Between a powder hopper and the metering unit below it stands one part, which carries the hopper and funnels its powder down. Each machine has two; 120 a year.

Datum: the metering lid's top face and the 8 mm inlet in it.
- Three M6 screws come up through the lid on a 44 mm circle, reaching about 12 mm in. Copper washers under their heads keep the metering unit's gas from leaking past them.
- Hoses bend on the lid beside the part, so the hopper's shoulder must be at least 100 mm up.
- The lid's own screws, 60 mm from the inlet's axis, have 9.5 mm counterbores and must stay in reach of a key.
- The hopper ends in an M60 x 2 outside thread, reaching 16 mm below its shoulder, with a 40 mm bore.
- Full hopper: about 26 kg. Gas inside at up to 1 bar; both joints must be tight.
- The hopper is unscrewed for cleaning.

All its working surfaces share one axis, so the neck is turned from 6061 bar. It is 114 mm high and 94 mm across, 96 at the top, which leaves the lid's screws in reach.

Inside, the bore narrows from 40 to 25 mm over 22 mm of height. A drill's cone then leads to the 8 mm outlet. That cone slopes at only 31°, so flow with sticky powders is to be tested.

The hopper screws into an M60 x 2 thread at the top. A 62 x 2 mm O-ring lies in a seat 1.5 mm deep, squeezed by a quarter; a 12 x 2 mm ring does the same at the foot. The gas lifts the upper joint with about 340 N, little for such a thread.

Below the hopper's thread, 6 mm of height stay free for the tool's run-out. Powder lodges there and must be brushed out at a change. Three M6 threads, 14 mm deep, take the screws. Two grooves run round the outside.

The model, in build123d:

```python
"""Hopper neck, upright on the z axis. The metering lid's top face is at z = 64."""

import math
from collections import namedtuple
from build123d import *

CORD = 2
RING_SEAT = 1.5
LEAD = 0.6  # lead-in chamfer
PITCH = {3: 0.5, 4: 0.7, 5: 0.8, 6: 1, 8: 1.25, 10: 1.5, 12: 1.75, 16: 2, 20: 2.5}
CUT = Mode.SUBTRACT


def top(z, x=0, y=0):
    return Plane((x, y, z), (1, 0, 0), (0, 0, 1))


def under(z, x=0, y=0):
    return Plane((x, y, z), (1, 0, 0), (0, 0, -1))


def polar(r, angle):
    return r * math.cos(math.radians(angle)), r * math.sin(math.radians(angle))


def ring(circle, count, start=0):
    return [polar(circle / 2, start + 360 * k / count) for k in range(count)]


Holes = namedtuple("Holes", "kind face spots d depth through pitch sink_d sink", defaults=(False, 0, 0, 0))


def tapped(face, spots, m, depth, through=False, pitch=None):
    return Holes("tap", face, spots, m, depth, through, pitch or PITCH[m])


def drilled(face, spots, d, depth, through=True):
    return Holes("drill", face, spots, d, depth, through)


def hole_sizes(holes):
    """The drill, the depth of its full diameter, and the depth of the tap or reamer that follows."""
    if holes.kind == "tap":
        cut = holes.depth + 2 * holes.pitch * holes.through
        return round(holes.d - holes.pitch + 0.01, 1), cut + 2 * holes.pitch, cut
    if holes.kind == "ream":
        return holes.d - 0.2, holes.depth + holes.through + 1, holes.depth + holes.through
    return holes.d, holes.depth + 0.5 * holes.through, 0


def outline(points, r=0):
    """A polygon; a third number at a corner is its own radius."""
    with BuildSketch() as sketch:
        Polygon(*[p[:2] for p in points], align=None)
        for p in points:
            if radius := p[2] if len(p) > 2 else r:
                fillet(sketch.vertices().sort_by_distance((*p[:2], 0))[0], radius)
    face = sketch.sketch.face()
    return face if face.normal_at().Z > 0 else -face


def stepped(outside, inside=(), lead=LEAD):
    """Half section of a turned piece from (diameter, z) corners, outside and inside, both with z rising. Square outer corners get the lead-in."""
    inside = inside or [(0, outside[0][1]), (0, outside[-1][1])]
    points, section = [Vector(d / 2, z) for d, z in [*outside, *reversed(inside)]], []
    for before, p, after in zip(points[-1:] + points, points, points[1:] + points[:1]):
        a, b = p - before, after - p
        if lead and p.X and a.cross(b).Z > 0 and abs(a.dot(b)) < 1e-6 and min(a.length, b.length) > 2.4 * lead:
            section += [p - a.normalized() * lead, p + b.normalized() * lead]
        else:
            section.append(p)
    return [(p.X, p.Y) for p in section]


def drill_point(d, z, hole, way=1):
    """The corners of the cone that a drill leaves beyond z, down to a smaller hole."""
    return [(d, z), (hole, z + way * 0.3 * (d - hole))][::way]


def steps(start, *lands):
    """The corners of cylinders in a row: from z = start, each (diameter, z of its end)."""
    return [corner for (d, end), begin in zip(lands, [start] + [z for _, z in lands]) for corner in ((d, begin), (d, end))]


def spin(section, face=Plane.XY, mode=Mode.ADD):
    return revolve(face.location * (Plane.XZ * outline(section)), Axis(face.origin, face.z_dir), mode=mode)


def drill(*sets):
    for holes in sets:
        d, deep, cut = hole_sizes(holes)
        wide, first = (holes.sink_d, holes.sink) if holes.sink else (holes.d, cut)
        mouth = [(wide / 2, 1), (wide / 2, -first), (d / 2, -first)] if first else [(d / 2, 1)]
        tool = Solid.revolve(Plane.XZ * outline([(0, 1), *mouth, (d / 2, -deep), (0, -deep - 0.3 * d)]), 360, Axis.Z)
        add([holes.face.location * Pos(*spot) * tool for spot in holes.spots], mode=CUT)


def groove(d, start, end, out=10):
    spin([(d / 2, start), (d / 2 + out, start), (d / 2 + out, end), (d / 2, end)], mode=CUT)


GROOVE_R = 38
LID_TOP = 64
NECK_RING = 12
CONE_RING = 62
SHOE_SEATS = [(0, GROOVE_R), (0, -GROOVE_R)]  # the lid's inlet and outlet, from the lid's centre; the neck takes only the inlet's diameter
LID_INLET = drilled(top(LID_TOP), SHOE_SEATS[:1], 8, 9)
NECK_TOP = 178
NECK_THREAD = (60, 2, 16)
NECK_FLOOR = NECK_TOP - 22
NECK_FUNNEL = (25, 110)
NECK_GROOVES = [(90, 112, 146), (78, 112, 120)]
NECK = stepped(steps(LID_TOP, (94, 146), (96, NECK_TOP)),
               [*steps(LID_TOP, (NECK_RING + 2 * CORD, LID_TOP + RING_SEAT)), (LID_INLET.d, LID_TOP + RING_SEAT), *drill_point(*NECK_FUNNEL, LID_INLET.d, -1),
                *steps(132, (40, NECK_FLOOR), (NECK_THREAD[0], NECK_TOP - RING_SEAT), (CONE_RING + 2 * CORD, NECK_TOP))], 1)
NECK_THREADS = tapped(under(LID_TOP), ring(44, 3, 90), 6, 14)

with BuildPart() as neck:
    spin(NECK)
    for sizes in NECK_GROOVES:
        groove(*sizes)
    drill(NECK_THREADS)

result = neck.part
```
